One small piece has three jobs on a server rail: it helps to hold two 1.2 mm sheets together, limits how far a latch plate can lift, and anchors that latch's return spring. Heights are from the outer sheet's face. Both sheets have a 4.1 mm hole, and the inner one is countersunk to 5.7 mm on its far side, where another rail slides past with 0.15 mm to spare. The latch plate is 1.5 mm thick, lies 0.05 mm above the face and has a 5.6 mm wide slot round the piece; it may tilt by 3.2° about a line 28 mm away. The spring's eye, of 0.6 mm wire and 3.6 mm inside, hooks on at 6.45 mm and pulls sideways with up to 13 N. Dry indoor service; 200,000 a year.

Everything is round and on one axis, so the stud is cold-headed from C10C steel, with its groove rolled in and barrel zinc on top. Soft steel also lets the tail be upset.

A 4 mm shank passes through both sheets and is spread flush into the countersink, clear of the sliding rail. Above it a 5 mm shoulder stands on the outer sheet and runs in the 5.6 mm slot.

The collar is 7.5 mm wide, so the slot cannot pass it. The plate's top is at 1.55 mm and rises by 31.75 × tan 3.2° = 1.78 mm under the collar's far edge. The collar therefore starts at 3.4 mm, which allows the tilt and no more.

The groove is 3.2 mm in diameter and 1 mm wide, and holds the eye below a 4 mm tip. At 13 N the shank's root sees 13 × 6.45/6.28 = 13 MPa in bending.

The model, in FreeCAD:

```python
"""Spring stud. Rivets bracket (the outer sheet) to track (the inner one), limits the front latch's lift by its collar, and takes the spring's eye in its groove.

The outer sheet's face, from which heights are given, lies at z = BRACKET_TOP = 9.75 here.
"""

from math import radians, tan
import FreeCAD as App
import Part
from FreeCAD import Vector

T = 1.2
PLAY = 0.15
FLUSH_D = 4
SINK = 0.8
INNER_H = 7.2
TRACK_TOP = INNER_H + PLAY + T
LIFT = 3.2
BRACKET_TOP, SLIDER_T = TRACK_TOP + T, 1.5
SLIDER_Z = BRACKET_TOP + 0.05
SLIDER_TOP = SLIDER_Z + SLIDER_T
STUD_X = -28
STUD_D = 5
STUD_COLLAR = 7.5
STUD_TOP = 17.8
GROOVE_Z = 16.2
GROOVE_D = 3.2
GROOVE_W = 1

foot, collar, post = TRACK_TOP - T, SLIDER_TOP + (STUD_COLLAR / 2 - STUD_X) * tan(radians(LIFT)) + 0.05, FLUSH_D / 2
low, high, rim = GROOVE_Z - GROOVE_W / 2, GROOVE_Z + GROOVE_W / 2, collar + 0.8

points = [(0, foot), (post + SINK, foot), (post, foot + SINK), (post, BRACKET_TOP), (STUD_D / 2, BRACKET_TOP), (STUD_D / 2, collar),
          (STUD_COLLAR / 2, collar), (STUD_COLLAR / 2, rim), (post, rim), (post, low), (GROOVE_D / 2, low), (GROOVE_D / 2, high),
          (post, high), (post, STUD_TOP), (0, STUD_TOP), (0, foot)]
profile = Part.Face(Part.makePolygon([Vector(x, 0, z) for x, z in points]))
stud = profile.revolve(Vector(0, 0, 0), Vector(0, 0, 1), 360)

circles = [e for e in stud.Edges if isinstance(e.Curve, Part.Circle)]
top_edges = [e for e in circles if abs(e.Curve.Center.z - STUD_TOP) < 1e-4]
rim_edges = [e for e in circles if abs(e.Curve.Center.z - rim) < 1e-4 and abs(e.Curve.Radius - STUD_COLLAR / 2) < 1e-4]
result = stud.makeFillet(0.3, top_edges + rim_edges)
Part.show(result)
```
